It closes a small bevel differential in a robot's axle and carries one end of it. Positions run outward from the case's open rim.

- Case: bore 26 mm, outside 34 mm, with three M2 threads in the rim on a 30 mm circle.
- Ring gear: bore 20 mm, disc from 1.5 to 4.5 mm, to be centred here. The recess in front of the disc is 35 mm across.
- Side gear: its 12 mm hub turns in this part and thrusts outward, with its back at 1.45 mm. Gear teeth begin 2 mm inside the rim.
- A 5.96 mm shaft passes out through the middle.
- Ball bearing 10 × 19 × 5: inner face at 5.5 mm, inner ring 12.9 mm outside.
- The ring gear passes on 4.2 N m, with about 190 N at its teeth.
- Greased; two a year.

Five neighbours must share one axis, so this is a turned part, in 42CrMo4. The side gear's seat is bored in the same chucking as the spigot that enters the case.

The spigot is 25.96 mm across and 1 mm long, short of the gear teeth. A flange 34 mm across and 1.5 mm thick lies between case and ring gear, and a 19.97 mm register centres the gear. Three 2.4 mm holes let the gear's screws clamp all three pieces. Without friction each screw would carry 4,200/15/3 = 93 N.

The side gear runs in a 12.1 mm seat whose floor takes its thrust, 0.05 mm behind the hub. The bearing journal is 10.006 mm, a light press, and keeps 2 mm of wall round the 6 mm shaft bore. A 12.8 mm shoulder touches only the bearing's inner ring.

The model, in FreeCAD:

```python
"""Differential lid. z runs outward from the middle of the differential; the case's open rim lies at z = 9.5."""

import math
import FreeCAD as App
import Part
from FreeCAD import Vector

DIFF_D, DIFF_BORE, DIFF_IN, DIFF_OUT, DIFF_SEAT, DIFF_SCREW_R = 34, 26, 11, 14, 15, 15
DIFF_FLOOR, DIFF_MOUTH, SIDE_GEAR_HUB, CROWN_BORE = 8.5, 9.5, 12, 20
JOURNAL_D = 6
BEARING_FIT = 0.006
LEAD_IN = 0.3
CLEAR = {2: 2.4, 3: 3.4, 4: 4.5, 5: 5.5}  # clearance holes; a hole at a screw's own size is tapped
Z = Vector(0, 0, 1)


def polar(r, degrees):
    return r * math.cos(math.radians(degrees)), r * math.sin(math.radians(degrees))


def bore(part, start, along, d, depth):
    return part.cut(Part.makeCylinder(d / 2, depth, Vector(*start), along))


def seat(part, start, along, d, depth, lead_in=LEAD_IN):
    """A bore with a lead-in chamfer."""
    part = bore(part, start, along, d, depth)
    return part.cut(Part.makeCone(d / 2 + lead_in, d / 2, lead_in, Vector(*start), along))


def stepped(steps, start=0, edge=0.3):
    """The (radius, z) line of a shaft from its (diameter, length) steps. Both ends are chamfered. A short taper joins diameters that differ by less than 0.3 mm; this lid has none."""
    line, z, sizes = [], start, [0, *(d for d, _ in steps), 0]
    for before, (d, length), after in zip(sizes, steps, sizes[2:]):
        line += [(d / 2, z + 0.5 * (0 < before - d < 0.3)), (d / 2, z + length - 0.5 * (0 < after - d < 0.3))]
        z += length
    (r0, z0), (r1, z1) = line[0], line[-1]
    return [(r0 - edge, z0), (r0, z0 + edge), *line[1:-1], (r1, z1 - edge), (r1 - edge, z1)]


def turned(line):
    """Revolves a (radius, z) line about z."""
    line = [(0, line[0][1]), *line, (0, line[-1][1])]
    section = Part.makePolygon([Vector(r, 0, z) for r, z in line + line[:1]])
    return Part.Face(section).revolve(Vector(0, 0, 0), Z, 360)


DIFF_HUB = [(9.4, DIFF_OUT), (9.4, DIFF_SEAT - 0.5), (6.4, DIFF_SEAT - 0.5), (6.4, DIFF_SEAT), (5 + BEARING_FIT / 2, DIFF_SEAT), (5 + BEARING_FIT / 2, DIFF_SEAT + 4.7), (4.7, DIFF_SEAT + 5)]
DIFF_LID = [*stepped([(DIFF_BORE - 0.04, DIFF_MOUTH - DIFF_FLOOR), (DIFF_D, DIFF_IN - DIFF_MOUTH), (CROWN_BORE - 0.03, DIFF_OUT - DIFF_IN)], DIFF_FLOOR), *DIFF_HUB]
SPIDERS, SIDE_GEAR_SEAT = (0, 120, 240), SIDE_GEAR_HUB + 0.1
DIFF_SCREWS = [polar(DIFF_SCREW_R, a + 60) for a in SPIDERS]


def side_gear_seat(part):
    part = seat(part, (0, 0, DIFF_FLOOR), Z, SIDE_GEAR_SEAT, DIFF_IN - DIFF_FLOOR)
    return seat(part, (0, 0, DIFF_SEAT + 5), -Z, JOURNAL_D, DIFF_SEAT + 5)


lid = turned(DIFF_LID)
lid = side_gear_seat(lid)
for screw in DIFF_SCREWS:
    lid = bore(lid, (*screw, DIFF_MOUTH), Z, CLEAR[2], DIFF_IN - DIFF_MOUTH)

result = lid.removeSplitter()
Part.show(result)
```
